The last gear of a model servo turns the horn and the position sensor. Heights z are from the servo's underside; all radii are from the output axis.

- Driven at 3:1 by an 11-tooth pinion, module 0.5, 20°, shift +0.35, 11 mm away, teeth z = 29.5 to 34.
- Lower bearing, 10 mm outside, z = 27.3 to 29.8: turns with the gear by its outer ring.
- Upper bearing, 6 mm bore, z = 37.2 to 39.7: slips on; 0.2 mm end play.
- Horn: 25-tooth spline, 5.9 mm, z = 40.7 to 45, M3 screw 6 mm deep.
- Sensor insert, 5 x 2.1 mm, top at z = 32.1, key 1.6 wide to radius 3.2.
- A 2 mm spring pin at radius 5.8, on the key's side, projects to z = 35.9 and takes 224 N.
- A neighbouring wheel passes at radius 3.76, z = 34 to 36.6.
- Load: 1.3 N m with 127 N sideways at z = 44.

Yearly need: 20,000.

Teeth and spline on one piece would mean two cutting operations, and 20,000 a year justifies a press tool, so I sinter it in steel with both formed. It is then turned, drilled and broached, hardened to 34 HRC, and its bearing seats are ground.

The 3:1 ratio gives 33 teeth with a shift of -0.35, over a width of 4.1 mm. Below them a 12.4 mm skirt surrounds the lower bearing, whose shoulder touches the outer ring only. Above, a 7 mm collar clears the neighbouring wheel by 0.26 mm and stops 0.2 mm short of the upper bearing. The journal is 0.012 mm under 6 mm, so the bearing slips on.

The pin's hole is blind and lies inside the tooth roots. The sensor's socket has one keyway, towards the pin, so the insert goes in one way.

At the spline's root, 5.3 mm with the M3 hole, 1.3 N m gives about 50 MPa in shear, and the side pull, 4.1 mm above its foot, about 40 MPa in bending. Both are low for this steel.

The part in FreeCAD (millimetres):

```python
"""Output gear. Heights as in the product."""

import FreeCAD as App
import Part
from FreeCAD import Vector
from math import acos, cos, degrees, pi, radians, sin, tan

HEIGHT = 45
LEAD_IN = 0.3
PRESSURE_ANGLE = 20


class Teeth:
    def __init__(self, module, count, shift, backlash):
        self.module = module
        self.count = count
        self.shift = shift
        self.backlash = backlash

    @property
    def pitch_d(self):
        return self.module * self.count

    @property
    def tip_d(self):
        return self.pitch_d + 2 * self.module * (1 + self.shift)

    @property
    def root_d(self):
        return self.pitch_d - 2 * self.module * (1.25 - self.shift)


def stage(module, pinion, wheel, shift, backlash):
    return Teeth(module, pinion, shift, backlash), Teeth(module, wheel, -shift, backlash)


THIRD_PINION, OUTPUT_WHEEL = stage(0.5, 11, 33, 0.35, 0.015)  # at stall 1350 MPa on the flanks and 280 in the roots
SPLINE_TEETH, SPLINE_D, SPLINE_ROOT_D, SPLINE_LAND = 25, 5.9, 5.3, 0.1  # standard 25-tooth servo spline
SPLINE_Z, SPLINE_CHAMFER = 39.9, 0.45
HORN_THREAD, HORN_THREAD_L, HORN_DRILL_D, HORN_DRILL_L, HORN_SINK_D = 3, 6, 2.5, 7.5, 3.5  # M3
BEARING_BORE = 6
BEARING_D = 10
BEARING_W = 2.5
GEAR_SEAT_PRESS = 0.006
SHAFT_PLAY = 0.012
OUTER_RING_BORE = 8.8
RING_RELIEF = 0.2
LOWER_BEARING_Z, UPPER_BEARING_Z, OUTPUT_PLAY = 27.3, 37.2, 0.2
OUTPUT_WHEEL_Z, OUTPUT_WHEEL_T, SKIRT_D, COLLAR_D = 29.3, 4.1, 12.4, 7
COLLAR_Z = UPPER_BEARING_Z - OUTPUT_PLAY
STOP_PIN_R = 5.8
STOP_HOLE_Z = 30.8
STOP_PIN_D = 2
SOCKET_D = 5
SOCKET_Z = 32.1
SOCKET_PILOT_Z = 32.6
KEY_W = 1.6
KEY_R = 3.3


def polar(radius, angle):
    return Vector(radius * cos(angle), radius * sin(angle), 0)


def spun(points):
    """A round piece, from the (radius, z) points of its half section."""
    section = [Vector(r, 0, z) for r, z in points]
    face = Part.Face(Part.makePolygon(section + section[:1]))
    return face.revolve(Vector(0, 0, 0), Vector(0, 0, 1), 360)


def spline(points):
    curve = Part.BSplineCurve()
    curve.interpolate(points)
    return curve.toShape()


def tooth_outline(teeth):
    """Involute teeth with rounded roots, the first on +X."""
    base = teeth.pitch_d / 2 * cos(radians(PRESSURE_ANGLE))
    tip, root = teeth.tip_d / 2, teeth.root_d / 2
    foot = root + teeth.module / 4
    thickness = teeth.module * (pi / 2 + 2 * teeth.shift * tan(radians(PRESSURE_ANGLE))) - teeth.backlash

    def half(r):
        roll = acos(min(base / r, 1))
        return thickness / teeth.pitch_d + tan(radians(PRESSURE_ANGLE)) - radians(PRESSURE_ANGLE) - tan(roll) + roll

    radii = [foot + (tip - foot) * k / 5 for k in range(6)]
    pitch = 2 * pi / teeth.count
    tooth = [
        spline([polar(r, -half(r)) for r in radii]),
        Part.Arc(polar(tip, -half(tip)), Vector(tip, 0, 0), polar(tip, half(tip))).toShape(),
        spline([polar(r, half(r)) for r in reversed(radii)]),
        Part.Arc(polar(foot, half(foot)), polar(root, pitch / 2), polar(foot, pitch - half(foot))).toShape(),
    ]
    edges = [edge.rotated(Vector(0, 0, 0), Vector(0, 0, 1), degrees(k * pitch)) for k in range(teeth.count) for edge in tooth]
    return Part.Face(Part.Wire(edges))


def spline_points(tip_d):
    """Straight-sided serrations with a small land at tip and root."""
    pitch, land = 2 * pi / SPLINE_TEETH, SPLINE_LAND / SPLINE_D
    tooth = [(tip_d, -land), (tip_d, land), (SPLINE_ROOT_D, pitch / 2 - land), (SPLINE_ROOT_D, pitch / 2 + land)]
    return [polar(d / 2, k * pitch + angle) for k in range(SPLINE_TEETH) for d, angle in tooth]


wheel_top, seat_top = OUTPUT_WHEEL_Z + OUTPUT_WHEEL_T, LOWER_BEARING_Z + BEARING_W
journal, seat_r, spline_r = (BEARING_BORE - SHAFT_PLAY) / 2, (BEARING_D - GEAR_SEAT_PRESS) / 2, SPLINE_D / 2

gear = tooth_outline(OUTPUT_WHEEL).extrude(Vector(0, 0, OUTPUT_WHEEL_T)).translated(Vector(0, 0, OUTPUT_WHEEL_Z))
gear = gear.fuse(spun([(0, LOWER_BEARING_Z), (SKIRT_D / 2 - 0.2, LOWER_BEARING_Z), (SKIRT_D / 2, LOWER_BEARING_Z + 0.2), (SKIRT_D / 2, wheel_top), (COLLAR_D / 2, wheel_top), (COLLAR_D / 2, COLLAR_Z),
                       (journal, COLLAR_Z), (journal, SPLINE_Z - LEAD_IN), (spline_r, SPLINE_Z), (0, SPLINE_Z)])).removeSplitter()

serrations = spline_points(SPLINE_D)
serrations = Part.Face(Part.makePolygon(serrations + serrations[:1])).extrude(Vector(0, 0, HEIGHT - SPLINE_Z))
gear = gear.fuse(serrations.translated(Vector(0, 0, SPLINE_Z))).removeSplitter()
gear = gear.cut(spun([(spline_r - SPLINE_CHAMFER, HEIGHT), (spline_r + 1, HEIGHT - SPLINE_CHAMFER - 1), (spline_r + 1, HEIGHT)]))

sink, thread, drill = HORN_SINK_D / 2, HORN_THREAD / 2, HORN_DRILL_D / 2  # thread for the horn's screw
gear = gear.cut(spun([(0, HEIGHT), (sink, HEIGHT), (thread, HEIGHT - sink + thread), (thread, HEIGHT - HORN_THREAD_L), (drill, HEIGHT - HORN_THREAD_L), (drill, HEIGHT - HORN_DRILL_L),
                      (0, HEIGHT - HORN_DRILL_L - drill / tan(radians(59)))]))

relief_top = seat_top + RING_RELIEF  # seat of the lower bearing; its shoulder bears on the outer ring only
gear = gear.cut(spun([(0, LOWER_BEARING_Z), (seat_r + LEAD_IN, LOWER_BEARING_Z), (seat_r, LOWER_BEARING_Z + LEAD_IN), (seat_r, seat_top), (OUTER_RING_BORE / 2, seat_top), (OUTER_RING_BORE / 2 - RING_RELIEF, relief_top),
                      (SOCKET_D / 2, relief_top), (SOCKET_D / 2, SOCKET_PILOT_Z), (0, SOCKET_PILOT_Z)]))

# keyway of the drive insert
gear = gear.cut(Part.makeBox(KEY_R, KEY_W, SOCKET_Z - seat_top, Vector(0, -KEY_W / 2, seat_top)))
gear = gear.cut(Part.makeCylinder(STOP_PIN_D / 2, wheel_top - STOP_HOLE_Z, Vector(STOP_PIN_R, 0, STOP_HOLE_Z)))

result = gear.removeSplitter()
Part.show(result)
```
